- Static seal between a valve's body and its bolted end; two joints per valve, 6,000 seals a year.
- The body has a round recess, 41.8 mm across and 1.2 mm deep from its face.
- The end's spigot, 37.95 mm across, passes through the middle of the recess. A flat land on the end closes it.
- Body and end meet metal to metal, so the closed space is always 1.2 mm high.
- Inside: water, solvents or weak acids at 63 bar, or 35 bar at 70 °C.
- The seal is renewed whenever the joint is opened.

Since the metal faces fix the closed height, the free thickness alone sets the squeeze. I make the ring 1.5 mm thick, so closing the joint crushes it by 0.3 mm, a fifth.

PTFE resists all the fluids and flows into the surfaces. It hardly compresses in volume, so the recess needs spare room. The ring is 38 mm inside and 40.6 mm outside, 241 mm³ in a space of 289 mm³. It fills 83% and can spread outward without holding the metal faces apart. The 38 mm bore slips over the spigot, which centres it.

A plain rectangular section is quick to turn and can go in either way round.

The part in CadQuery (millimetres):

```python
"""Body gasket."""

import cadquery as cq

CAVITY = 38
GASKET_D = 40.6
GASKET_T = 1.2
GASKET_SQUEEZE = 0.3

inner = CAVITY
outer = GASKET_D
height = GASKET_T + GASKET_SQUEEZE

result = cq.Workplane("XY").circle(outer / 2).circle(inner / 2).extrude(height)
```
